Design the rear short side of a welded hexagonal base frame; the supply and signal cables of a motion platform's six legs enter here. Thirty a year.

Measure from the middle of the outer face, at floor level. The frame is 200 × 100 mm box tube with 120° corners; this side's outer corners are at x = ±200. A pad welded under the top wall at x = 0 has M12 threads 40 and 160 from the outer face and an 8 mm pin hole at 100. The plate bolted on top carries cable sockets with M25, M20 and M16 threads at x = ±42, ±76 and ±104, all 22 from the outer face. Their cables drop into the tube.

The outer face takes two size 24 B bulkhead connectors, each needing a 112 × 35 opening and four M4 screws on 130 × 32, and one M6 earth screw with a weld nut behind. Legs push sideways on the frame's corners with up to 13 kN each.

Two connectors and an earth screw have to share a face 400 mm long. I centre the connectors at x = ±88, at half height. Their openings then lie 64 mm apart, which leaves the middle free for the 6.6 mm earth hole, and the outermost screws stay 47 mm from the corners.

The tube is sawn from S235 box section with a 4 mm wall and 30° mitres. Each opening takes 35 of the 100 mm height, so a strip of 32.5 mm remains above and below it. The M4 threads go straight into the wall, which gives nearly six turns.

In the top wall, the holes under the sockets are 30, 25 and 21 mm: 5 mm over each thread, so that the wall never fouls a socket or its cable. Clearance holes of 13.5 mm and an 8 mm pin hole lie over the pad.

CAD program (OpenSCAD, mm):

```openscad
// Base connector tube.

$fn = 96;

TUBE_W = 200;
TUBE_H = 100;
TUBE_R = 6;
TUBE_WALL = 4;
MITRE = 30;
BASE_SHORT = 400;
PAD_PITCH = 120;
CLEAR_6 = 6.6;
CLEAR_12 = 13.5;
DOWEL_D = 8;
CABLES = [[25, 42], [20, 76], [16, 104]];  // thread, x: power, encoder, switch
SOCKET_Y = 22;
CABLE_WAY = 5;  // the tube's hole under a socket is that much wider than its thread
CONNECTOR_X = 88;  // bulkhead housing size 24 B
CONNECTOR_CUTOUT = [112, 35];
CONNECTOR_SCREWS = [130, 32];
CONNECTOR_R = 5;
SHORT_PADS = [[0, TUBE_W / 2]];
eps = 0.01;

module rounded_rectangle(size, r) {
    offset(r) square([size[0] - 2 * r, size[1] - 2 * r], center = true);
}

// A hole through the tube's upper wall.
module bore(d) {
    translate([0, 0, TUBE_H - TUBE_WALL - eps])
        cylinder(d = d, h = TUBE_WALL + 2 * eps);
}

// Along x, its outer face on y = 0 and its underside on z = 0.
module mitred_tube(length) {
    front = length / 2 + tan(MITRE);
    back = length / 2 - (TUBE_W + 1) * tan(MITRE);
    intersection() {
        rotate([90, 0, 90])
            linear_extrude(length + 2, center = true)
                translate([TUBE_W / 2, TUBE_H / 2])
                    difference() {
                        rounded_rectangle([TUBE_W, TUBE_H], TUBE_R);
                        rounded_rectangle([TUBE_W - 2 * TUBE_WALL, TUBE_H - 2 * TUBE_WALL], TUBE_R - TUBE_WALL);
                    }
        translate([0, 0, -1])
            linear_extrude(TUBE_H + 2)
                polygon([[-front, -1], [front, -1], [back, TUBE_W + 1], [-back, TUBE_W + 1]]);
    }
}

// The holes in a tube's upper wall over its mounting pads.
module over_pads(pads) {
    for (pad = pads) translate(pad) {
        for (s = [-1, 1])
            translate([0, s * PAD_PITCH / 2]) bore(CLEAR_12);
        bore(DOWEL_D);
    }
}

module base_short_tube() {
    difference() {
        mitred_tube(BASE_SHORT);
        over_pads(SHORT_PADS);
        for (cable = CABLES, s = [-1, 1])
            translate([s * cable[1], SOCKET_Y]) bore(cable[0] + CABLE_WAY);
    }
}

module connector_holes() {
    for (s = [-1, 1]) translate([s * CONNECTOR_X, TUBE_H / 2]) {
        rounded_rectangle(CONNECTOR_CUTOUT, CONNECTOR_R);
        for (sx = [-1, 1], sz = [-1, 1])
            translate([sx * CONNECTOR_SCREWS[0] / 2, sz * CONNECTOR_SCREWS[1] / 2])
                circle(d = 4);
    }
    translate([0, TUBE_H / 2]) circle(d = CLEAR_6);  // earth screw
}

difference() {
    base_short_tube();
    translate([0, TUBE_WALL + eps, 0])
        rotate([90, 0, 0])
            linear_extrude(TUBE_WALL + 2 * eps) connector_holes();
}
```
